We need a bracket that hangs under a robot's base plate and holds the lower ends of two upright shafts, on which a sprung drive wheel slides. Datum: the plate's underside, midway between the shafts.

- Shafts: 12 mm, at ±42 mm along the bracket, ends 56 mm below the plate, tapped M6.
- Plate: 6.6 mm holes at ±81 mm on the same line.
- Above the shafts' lower ends a carrier 116 mm long and 28 mm wide moves up and down, through an opening in the plate. Rubber washers, 21 mm across, lie round the shafts as its lower stop.
- A brake can passes 16 mm to one side of the shafts' plane.
- Nothing may hang more than 66 mm below the plate, for floor clearance.

Driving puts up to 180 N lengthwise on the shafts' ends. The floor is often wet with disinfectant. Two per robot, 600 a year.

The bracket has to reach round a moving carrier and hold two shaft ends in line. One strip bent to a hat section does both: two flanges on the plate, two walls, and a flat floor that takes the shafts and the rubber washers.

It is laser-cut from 4 mm S235, bent, and zinc plated against the wet. The walls stand 126 mm apart inside, which leaves the carrier 5 mm at each end. The strip is 30 mm wide, so its edge stays 1 mm clear of the brake can.

Thickness is settled by sway. Under 180 N lengthwise the two walls bend like a portal frame and move about 0.1 mm, at some 40 MPa. In 2 mm sheet they would move eight times as far and let the shafts lean.

The floor's underside is 60 mm below the plate. Low button heads add 3.3 mm and stay within the 66 mm allowed. All four holes are 6.6 mm, for M6.

The part in build123d (millimetres):

```python
"""Guide bracket, drawn upside down: z = 0 is the plate's underside, and z counts downward from it."""

from build123d import *

UP = (0, 0, 1)
HUNG = (Align.CENTER, Align.CENTER, Align.MAX)
CUT = Mode.SUBTRACT
SIDES = (1, -1)
CLEAR = {2.5: 2.9, 3: 3.4, 4: 4.5, 5: 5.5, 6: 6.6}
PLATE_Z = 96
PLATE_T = 4
CARRIER_L = 116
GUIDE_Y = 42
GUIDE_FOOT = 40


def level(spots, z):
    return [(x, y, z) for x, y in spots]


def at(point, way=UP):
    """A place whose z axis points along way."""
    return Location(Plane(point, z_dir=way))


def holes(d, depth, spots, way=UP):
    """Plain holes that enter a face which looks along way."""
    with Locations(*[at(p, way) for p in spots]):
        Cylinder(d / 2, depth, align=HUNG, mode=CUT)


def rounded(corners):
    """A face from (x, y) or (x, y, radius) corners."""
    with BuildSketch() as sketch:
        with BuildLine():
            Polyline(*[c[:2] for c in corners], close=True)
        make_face()
        for x, y, r in (c for c in corners if len(c) > 2):
            fillet(sketch.vertices().sort_by_distance((x, y, 0))[0], r)
    return sketch.face()


def bent(line, t, width, plane=Plane.YZ):
    """Sheet of thickness t, left of the corners in line, with inner bend radius t; centred across plane."""
    points = [Vector(*p) for p in line]
    ways = [(b - a).normalized() for a, b in zip(points, points[1:])]
    lefts = [Vector(-w.Y, w.X) for w in ways]
    near, far = [line[0]], [tuple(points[0] + lefts[0] * t)[:2]]
    for p, a, b in zip(points[1:-1], lefts, lefts[1:]):
        turns_left = a.cross(b).Z > 0
        near.append((p.X, p.Y, 2 * t if turns_left else t))
        far.append((*tuple(p + (a + b) * (t / (1 + a.dot(b))))[:2], t if turns_left else 2 * t))
    face = plane * rounded([*near, line[-1], tuple(points[-1] + lefts[-1] * t)[:2], *far[::-1]])
    return Solid.extrude(face.translate(plane.z_dir * (-width / 2)), plane.z_dir * width)


GUIDES, BRACKET_SCREWS = [(0, s * GUIDE_Y) for s in SIDES], [(0, s * 81) for s in SIDES]
BRACKET_H = PLATE_Z - GUIDE_FOOT
high = BRACKET_H

y = CARRIER_L / 2 + 5
with BuildPart() as part:
    add(bent([(-y - 28, 0), (-y, 0), (-y, high), (y, high), (y, 0), (y + 28, 0)], PLATE_T, 30))
    holes(CLEAR[6], PLATE_T, level(GUIDES, high + PLATE_T) + level(BRACKET_SCREWS, PLATE_T))

result = part.part
```
